A camera ball tilts between two cheeks. A motor drives one side; the other needs a hollow journal, which is your part. It must come out sideways, so that the ball can be removed.

From the outer face of the cheek's 3 mm wall, going inward: the wall has a 17.4 mm hole, then there is a 1 mm gap, then a ball bearing in the ball, 15 mm bore, 5 mm wide, whose inner ring may be touched up to 17 mm across. The wall has three M2.5 inserts on a 24 mm circle. Outside it, stay within 16 mm of the axis and 4 mm of height, screw heads (1.4 mm) included.

The camera's lead runs through the middle in a split bush for a 10 mm hole. The load is about 3 N. 100 needed a year.

With 3 N to carry, fit matters more than strength. Turning gives the journal and shoulder in one chucking, and 6061-T6 is light and cuts cleanly.

The journal is 14.98 mm across and 5 mm long, a sliding fit in the 15 mm ring, so the axle draws out by hand once its screws are undone. A 0.5 mm chamfer leads it in. Behind it, a 17 mm shoulder, 4 mm long, fills the 3 mm wall and the 1 mm gap and meets the inner ring only.

The flange is 30 mm across and 1.5 mm thick; with screw heads it stands 2.9 mm proud, inside the room given. Three 2.9 mm holes take the M2.5 screws. The 10 mm bore for the bush leaves a 2.5 mm wall at the journal.

The part in build123d (millimetres):

```python
"""Tilt axle."""

import math
from build123d import *

LEAD_IN = 0.5
CLEAR = {2.2: 2.5, 2.5: 2.9, 3: 3.4, 4: 4.5, 5: 5.3}  # clearance holes by screw size
BALL_FLAT = 32
GIMBAL_WALL = 3
LEAD_HOLE_D = 10
CHEEK_IN = 33
TILT_BEARING, AXLE_FLANGE, AXLE_PCD, AXLE_SHOULDER_D = (15, 24, 5), (30, 1.5), 24, 17  # 6802
AXLE_D = 14.98


def polar(r, angle):
    return r * math.cos(math.radians(angle)), r * math.sin(math.radians(angle))


def bolt_circle(d, count=4, first=45):
    return [polar(d / 2, first + 360 / count * k) for k in range(count)]


AXLE_SCREWS = bolt_circle(AXLE_PCD, 3, 270)
AXLE_L = CHEEK_IN + GIMBAL_WALL - BALL_FLAT + TILT_BEARING[2]
AXLE_PROFILE = [(AXLE_D / 2 - LEAD_IN, AXLE_L), (AXLE_D / 2, AXLE_L - LEAD_IN), (AXLE_D / 2, AXLE_L - TILT_BEARING[2]),
                (AXLE_SHOULDER_D / 2, AXLE_L - TILT_BEARING[2]), (AXLE_SHOULDER_D / 2, 0), (AXLE_FLANGE[0] / 2, 0), (AXLE_FLANGE[0] / 2, -AXLE_FLANGE[1])]

with BuildPart() as axle:
    with BuildSketch(Plane.XZ):
        Polygon(*AXLE_PROFILE[::-1], (LEAD_HOLE_D / 2, AXLE_L), (LEAD_HOLE_D / 2, -AXLE_FLANGE[1]), align=None)
    revolve(axis=Axis.Z)
    with Locations(*AXLE_SCREWS):
        Hole(CLEAR[2.5] / 2)

result = axle.part
```
